The fork of a pallet stacker narrows over its last 150 mm, so that it finds its way into the pallet. This part is one side of that nose.

Sizes count from the line where the fork's full section ends, and from the level of its top.

- The fork is a channel 180 mm wide and 65 mm high, with 6.35 mm sides and a 16 mm outside radius at its top corners.
- The nose's inner faces run from 83.7 mm off the middle at its root to 30 mm at the tip.
- A flat roof fits between the two sides, level with the fork's top. A ramp closes the nose from below; its underside rises from 65 mm to 24 mm below the top.
- Nothing may stand past 150 mm.
- Each side carries 0.43 kN of the pallet and takes glancing blows from pallet blocks.
- 800 a year, for left and right sides.

Blows from pallet blocks matter more here than the 0.43 kN, so the wall should be as thick as the fork's side that it continues. I take 6.35 mm S355; the weld then joins equal edges and can be dressed flush.

It is a flat laser-cut blank, set at 19.7° to the fork. Being flat, it fits either side as it is, and one shape covers all 800.

- The length is 157 mm. At that angle its outer corner ends just at the 150 mm limit.
- The lower edge rises from 65 to 24 mm below the top, along the ramp.
- The upper corner at the root is cut off from 16 mm down to 30 mm along, because the fork's corner is round there and a square one would stand out beyond it.
- The corners at the tip are rounded by 4 and 8 mm, so they don't dig into the wood.

The model, in CadQuery:

```python
"""Nose wall. Carries the fork's side on to the tip; its origin is level with the fork's top.."""

from math import atan2, cos, degrees, radians, tan
import cadquery as cq

T6 = 6.35
FORK_W = 180
FORK_H = 65
NOSE_L, NOSE_H, NOSE_ROOT, NOSE_TIP = 150, 24, FORK_W / 2 - T6, 30  # half widths inside the nose's walls
NOSE_TAPER = degrees(atan2(NOSE_ROOT - NOSE_TIP, NOSE_L))

length = NOSE_L / cos(radians(NOSE_TAPER)) - T6 * tan(radians(NOSE_TAPER))

result = (
    cq.Workplane("XY")
    .polyline([(0, -FORK_H), (length, -NOSE_H), (length, 0), (30, 0), (0, -16)])
    .close()
    .extrude(T6)
    .edges("|Z").edges(">X").edges("<Y").fillet(8)
    .edges("|Z").edges(">X").edges(">Y").fillet(4)
)
```
